A wall between two neighbouring pluggable modules in a five-port housing on a switch board. Four go into each housing: 400,000 a year. Sizes in mm from the mouth (y=0) and board (z=0).
- Modules are 18.35 wide, at 19 pitch; ports must stay 18.65 wide or more.
- Latch both neighbours at y=18.0 ±0.1, 62.5 N each: right-hand module about z=6.0, left-hand about z=3.3.
- Roof sheet z=9.05 to 9.3. Slots: 2.75 long at y=3.6 and 14, where nothing may stand proud; others at y=9.6 and in pairs about 25.6, 38 and 52.4.
- Rear sheet y=61.75 to 62, notched at z=3.
- Floor sheet z=0 to 0.25, ending at y=44.5; slots at y=3.6 and 38.1, flush below. Openings let the pins' shoulders through to the board: one from y=9.0 to 15.0, others 2.8 long about y=20.6, 27.6, 34.6 and 41.6.
- Plated board holes 1.05 ±0.05 at y=13.6, 20.6, 27.6, 34.6, 41.6 and 51.5, without solder, 45 N each at most.
- Spring clip on the front edge, its tips entering at y=7.6, z=4.65 ±1.8. Clips on the front edges of roof and floor cross this wall's ends with bands 0.05 thick, inside those sheets, as far as y=1.9.

Pitch less port width leaves 0.35 at most for the wall, so it is a single 0.25 sheet. Stainless strip ordered as 301 half-hard lets latches and pins be cut from it as springs, in a progressive die.

Two flaps, one above the other with a 0.4 slit between, lean 0.7 to opposite sides. Each is rooted at the front and 8 long. A pull loads it as a strut, which buckles at about 160 N with its tip held and a rigid root, against 62.5.

Six pins, 1.2 wide over an eye, close in their holes. The first stands under the flaps' window, so its shoulder runs on past their root.

Where nothing may stand proud there are flush keys, 2.6 long, for welding; their 0.15 of play keeps the latches in place. Elsewhere pointed lugs are folded over after fitting, those of a pair opposite ways. The rear lug bends along the grain, so it has a 0.5 radius and a relief on each side.

The model, in CadQuery:

```python
"""Divider."""

from math import copysign, sin, tan
import cadquery as cq

T, BEND_R, CORNER_R = 0.25, 0.25, 0.15  # strip, inside radius of its folds, radius of punched corners
REAR_R = 0.5  # inside radius of the rear wall's fold and the dividers' rear lugs, which lie along the strip's grain
PORT_H = 8.8
DEPTH = 62
SLIT = 0.4  # relief beside a bend
PLAY = 0.1  # between the floor's rear edge and the wall's foot behind it
HEIGHT = PORT_H + 2 * T
MID_Z = HEIGHT / 2
DIVIDER_L = DEPTH - T
STOP_Y = 47.9
FLAP_TIP = STOP_Y - 29.9  # QSFP: flap tip to stop
FLAP_END, FLAP_W, FLAP_TIP_W, FLAP_R = 18.9, 2.3, 1.8, 1
FLAP_ROOT, FLAP_REACH = FLAP_TIP - 8, 0.7  # in strip that can be folded, a shorter flap takes a set
FLAP_LEANS = (-1, 1)  # the way each flap leans in x
PIN_L, PIN_NECK, PIN_W, PIN_TIP, SHOULDER_W = 2.2, 0.95, 1.2, 0.5, 2.4
SWELL_ZS, EYE_ZS = (-0.65, -1.15), (0.2, -1.65)  # the eye runs past both ends of what touches the hole
EYE_W, EYE_END = 0.6, 0.3
PIN_YS, LAST_PIN_Y = [13.6 + 7 * i for i in range(5)], 51.5
SHOULDER_Y = FLAP_ROOT - 0.8
SHOULDERS = [(SHOULDER_Y if y < FLAP_END else y - SHOULDER_W / 2, y + SHOULDER_W / 2) for y in PIN_YS]
FLOOR_L = STOP_Y - 2.9 - 0.5  # ends 0.5 short of the host's QSFP connectors, which begin 2.9 before the stop
KEY_Y = 14
KEY_L = 2.6
NOSE_KEY_Y, TAIL_KEY_Y = 3.6, sum(PIN_YS[-2:]) / 2  # one ties the mouth to roof and floor, the other holds the floor's rear
ROOF_KEY_YS, FLOOR_KEY_YS = (NOSE_KEY_Y, KEY_Y), (NOSE_KEY_Y, TAIL_KEY_Y)
NOSE_LUG_Y, LUG_YS, LUG_W, LUG_GAP, LUG_REACH = 9.6, (25.6, 38, 52.4), 1.15, 0.5, 1.05
KEY_CHAMFER, LUG_CHAMFER = 0.1, 0.3
REAR_LUG_Z = 3  # this lug holds the rear wall, and so its pins, in place
NOSE_STEP = 0.15  # room for the bands of the spring clips on roof and floor
TONGUE_SLOT = (1.6, 1.1)
TONGUE_SLOT_Y = 7.6
SIDE_FINGERS = (-1.8, 1.8)


def outline(plane, corners):
    """A closed wire on plane through corners (u, v) or (u, v, radius)."""
    points = [cq.Vector(*c[:2]) for c in corners]
    turns = []  # start, middle and end of each corner's arc
    for i, (corner, point) in enumerate(zip(corners, points)):
        radius = corner[2] if corner[2:] else 0
        if not radius:
            turns.append((point, None, point))
            continue
        back = (points[i - 1] - point).normalized()
        ahead = (points[(i + 1) % len(points)] - point).normalized()
        half = back.getAngle(ahead) / 2
        reach = radius / tan(half)
        middle = point + (back + ahead).normalized() * (radius / sin(half) - radius)
        turns.append((point + back * reach, middle, point + ahead * reach))

    first = turns[-1][2]
    wire = cq.Workplane(plane).moveTo(first.x, first.y)
    for start, middle, end in turns:
        wire = wire.lineTo(start.x, start.y)
        if middle is not None:
            wire = wire.threePointArc((middle.x, middle.y), (end.x, end.y))
    return wire.close()


def bent(path, thickness=T):
    """The corners of a strip whose middle follows path; its corner's third number is its inside radius."""
    start, bend, end = (cq.Vector(*c[:2]) for c in path)
    radius = path[1][2]
    n1, n2 = (cq.Vector(-d.y, d.x) for d in ((bend - start).normalized(), (end - bend).normalized()))
    miter = (n1 + n2) * (1 / (1 + n1.dot(n2)))
    turn = n1.cross(n2).z

    def side(offset):
        a, b, c = start + n1 * offset, bend + miter * offset, end + n2 * offset
        return [(a.x, a.y), (b.x, b.y, radius if offset * turn > 0 else radius + thickness), (c.x, c.y)]

    return side(thickness / 2) + side(-thickness / 2)[::-1]


def rectangle(u, v, size, radius=CORNER_R):
    return [(u + a * size[0] / 2, v + b * size[1] / 2, radius) for a, b in ((-1, -1), (1, -1), (1, 1), (-1, 1))]


def mirrored(u, half):
    """The corners of half a shape on the left of u, and back on its right."""
    return [(u - w, *rest) for w, *rest in half] + [(u + w, *rest) for w, *rest in half[::-1]]


def pin(u):
    return mirrored(u, [(PIN_NECK / 2, 0), *[(PIN_W / 2, z, 1) for z in SWELL_ZS], (PIN_TIP / 2, -PIN_L, 0.2)])


def eye(u):
    top, bottom = ((EYE_END / 2, z, CORNER_R) for z in EYE_ZS)
    return mirrored(u, [top, *[(EYE_W / 2, z, 0.7) for z in SWELL_ZS], bottom])


def in_line(features):
    """The corners of an edge's features, in their order along it."""
    return [c for corners in sorted(features) for c in corners]


def pinned_edge(z, end, keys=()):
    """A wall's lower edge, front to rear: it runs at z over the floor, and its pins' shoulders stand on the board."""
    feet = [[(a, z), (a, 0, CORNER_R), *pin(y), (b, 0, CORNER_R), (b, z)] for y, (a, b) in zip(PIN_YS, SHOULDERS)]
    return in_line([*feet, *keys]) + [(end + PLAY, z), (end + PLAY, 0, CORNER_R), *pin(LAST_PIN_Y)]


def flap_shape(lean, tip, tip_w=FLAP_TIP_W, room=0):
    """Its edge by the wall's middle is straight; the other tapers."""
    (low, high), (tip_low, tip_high) = (sorted(MID_Z + lean * (SLIT / 2 + z) for z in (-room, w + room)) for w in (FLAP_W, tip_w))
    return [(FLAP_ROOT, low), (tip, tip_low), (tip, tip_high), (FLAP_ROOT, high)]


def flap_window(lean):
    """It tapers half as much as its flap."""
    return [(*c, CORNER_R) for c in flap_shape(lean, FLAP_END, (FLAP_W + FLAP_TIP_W) / 2, SLIT)]


def flap_path(lean):
    return [(0, FLAP_ROOT - SLIT), (0, FLAP_ROOT + SLIT / 2, FLAP_R), (lean * FLAP_REACH, FLAP_TIP)]


def flap(lean):
    """A latch flap: rooted at the front, so that it is its own lead-in, and tapered to spread the bending."""
    strip = outline("XY", bent(flap_path(lean))).extrude(HEIGHT)
    return strip.intersect(outline("YZ", flap_shape(lean, FLAP_TIP)).extrude(2 * FLAP_REACH, both=True))


WALL_HOLES = [*[rectangle(TONGUE_SLOT_Y, MID_Z + z, TONGUE_SLOT[::-1]) for z in SIDE_FINGERS], *map(eye, [*PIN_YS, LAST_PIN_Y])]


def wall(corners, leans):
    """The divider's sheet about x = 0, with slots for its spring, pin eyes and latch flaps."""
    part = outline("YZ", corners).extrude(T / 2, both=True)
    for hole in WALL_HOLES + [flap_window(lean) for lean in leans]:
        part = part.cut(outline("YZ", hole).extrude(T, both=True))
    for lean in leans:
        part = part.union(flap(lean))
    return part


def tab(u, length, root, tip, point):
    """A tab on an edge, with the corners of its tip chamfered by point."""
    return mirrored(u, [(length / 2, root), (length / 2, tip - copysign(point, tip - root)), (length / 2 - point, tip)])


def divider_edges(lugs=()):
    """The lower and the upper edge, front to rear; ahead of their first keys they step back from floor and roof."""
    top, nose = HEIGHT - T, NOSE_KEY_Y - KEY_L / 2
    lower = pinned_edge(T, FLOOR_L, [tab(y, KEY_L, T, 0, KEY_CHAMFER) for y in FLOOR_KEY_YS])
    upper = in_line([*lugs, *[tab(y, KEY_L, top, HEIGHT, KEY_CHAMFER) for y in ROOF_KEY_YS]])
    return ([(0, T + NOSE_STEP), (nose, T + NOSE_STEP), *lower[1:], (DIVIDER_L, 0, CORNER_R)],
            [(0, top - NOSE_STEP), (nose, top - NOSE_STEP), *upper[1:], (DIVIDER_L, top, REAR_R + T)])


def divider_tail(lug):
    """The rear edge, upward, round a lug of that half outline, whose bend begins between two reliefs."""
    side, root = LUG_W / 2 + SLIT, DIVIDER_L - REAR_R
    return [(y, z, *r) for z, y, *r in mirrored(REAR_LUG_Z, [(side, DIVIDER_L), (side, root, CORNER_R), (LUG_W / 2, root, CORNER_R), *lug])]


LUG_PATH, REAR_LUG_PATH = ([(0, -r - T), (0, T / 2, r), (LUG_REACH + r - BEND_R, T / 2)] for r in (BEND_R, REAR_R))
ROOF_LUGS = [(NOSE_LUG_Y, 0), *[(y - way * (LUG_W + LUG_GAP) / 2, turn) for y in LUG_YS for way, turn in ((1, 0), (-1, 180))]]


def lug(path):
    """It passes up through a sheet whose face is z = 0, and is folded onto that face."""
    part = outline("XZ", bent(path)).extrude(LUG_W / 2, both=True)
    return part.faces(">X").edges("|Z").chamfer(LUG_CHAMFER)


lower, upper = divider_edges()
divider = wall(lower + divider_tail([(LUG_W / 2, DEPTH - REAR_R)]) + upper[::-1], FLAP_LEANS)
for y, turn in ROOF_LUGS:
    divider = divider.union(lug(LUG_PATH).rotate((0, 0, 0), (0, 0, 1), turn).translate((0, y, HEIGHT)))
divider = divider.union(lug(REAR_LUG_PATH).rotate((0, 0, 0), (1, 0, 0), -90).translate((0, DEPTH, REAR_LUG_Z)))

result = divider
```
